Inside a robot's forearm, this shaft takes drive from a belt pulley at the rear to a gear at the front, and a second shaft of 10 mm runs through it. Distances are from its rear end. Pulley, 18 mm bore and 44.6 mm pitch diameter: 0 to 13. Oil seals: for 20 mm at 22 to 29, for 22 mm at 69 to 73 and at 775 to 782. Ball bearings of 20 mm bore: 59 to 66, which must locate the shaft, and 784 to 793, which floats. Gear, 19.98 mm bore: 793 to 807. The inner shaft runs in a needle bearing at each end, 14 mm outside and 12 long, and in a 13 mm bush at mid-span that is bonded in. The torque reaches 7.6 N m, at up to 2,500 rpm. A 30:1 gear follows, so twist matters little. 1,500 a year.

Hollow shafting can be bought hardened and ground, so I start from 22 mm stock and machine only what has to fit. It is sawn to 807 mm, and its journals are hard-turned and ground.

The diameters step down toward both ends: 22 in the middle, 20.01 under the bearings and the gear, and 18.03 under the pulley. The bearings and the pulley go on from their own ends, each up to a shoulder, and the gear stops at the front bearing. A circlip groove behind the rear bearing locates the shaft. Between that bearing and the pulley it is 19.9 mm, so the bearing passes freely.

The bore is 13.2 mm, which leaves a film for the bush's adhesive. Each end is opened to 14 mm for a needle bearing.

The torque stresses it most under the pulley, 18 mm outside and 14 inside: 7,600/732 = 10 MPa. The belt's pull counts for more. It is 7,600/22.3 = 341 N, or about 510 N with the belt's tension, and acts 53 mm behind the circlip groove, where the shaft is 19 mm outside and 13.2 inside: 510 × 53/516 = 52 MPa in bending. The groove's notch raises that about threefold, to 156 MPa, which is roughly half of what such steel bears in rotating bending. The whole shaft twists by 0.2°, which is under half an arcminute after the 30:1 gear.

The part in CadQuery (millimetres):

```python
"""Outer shaft. z runs forward along it, and its rear end lies at z = -154."""

import cadquery as cq

LEAD_IN = 0.5
PRESS = 0.02  # interference of a press fit, on the diameter
GRIP = 0.03  # the same between ground faces that carry torque
OUTER_X = -154
OUTER_END = 653
OUTER_SHAFT = [(18 + GRIP, -141), (19.9, -95), (20 + PRESS / 2, -88), (22, 630), (20 + PRESS / 2, OUTER_END)]
SHAFT_GROOVE, SHAFT_EDGE = (19, -96.3, -95), 0.2  # DIN 471, behind the rear bearing, which locates the shafts; the front one floats
NEEDLE_D, NEEDLE_L, TUBE_BORE = 14, 12, 13.2  # the hubs close the needle bearings' seats to their press fit


def spun(points):
    """A body of revolution through (diameter, level)."""
    return cq.Workplane("XZ").polyline([(d / 2, z) for d, z in points]).close().revolve(360, (0, 0), (0, 1))


(d1, z1), (d2, z2), (d3, z3), (d4, z4), (d5, z5) = OUTER_SHAFT

# Its ends have a lead-in; its low shoulders only a broken edge.
shaft = spun([
    (TUBE_BORE, OUTER_X),
    (d1 - 2 * LEAD_IN, OUTER_X),
    (d1, OUTER_X + LEAD_IN),
    (d1, z1),
    (d2 - 2 * SHAFT_EDGE, z1),
    (d2, z1 + SHAFT_EDGE),
    (d2, z2),
    (d3, z2),
    (d3, z3),
    (d4 - 2 * SHAFT_EDGE, z3),
    (d4, z3 + SHAFT_EDGE),
    (d4, z4 - SHAFT_EDGE),
    (d4 - 2 * SHAFT_EDGE, z4),
    (d5, z4),
    (d5, z5 - LEAD_IN),
    (d5 - 2 * LEAD_IN, z5),
    (TUBE_BORE, OUTER_END),
])

d, start, end = SHAFT_GROOVE
shaft = shaft.cut(spun([(d, start), (d + 2, start), (d + 2, end), (d, end)]))

for z in (OUTER_X, OUTER_END - NEEDLE_L):
    shaft = shaft.cut(cq.Workplane("XY", origin=(0, 0, z)).circle(NEEDLE_D / 2).extrude(NEEDLE_L))

result = shaft
```
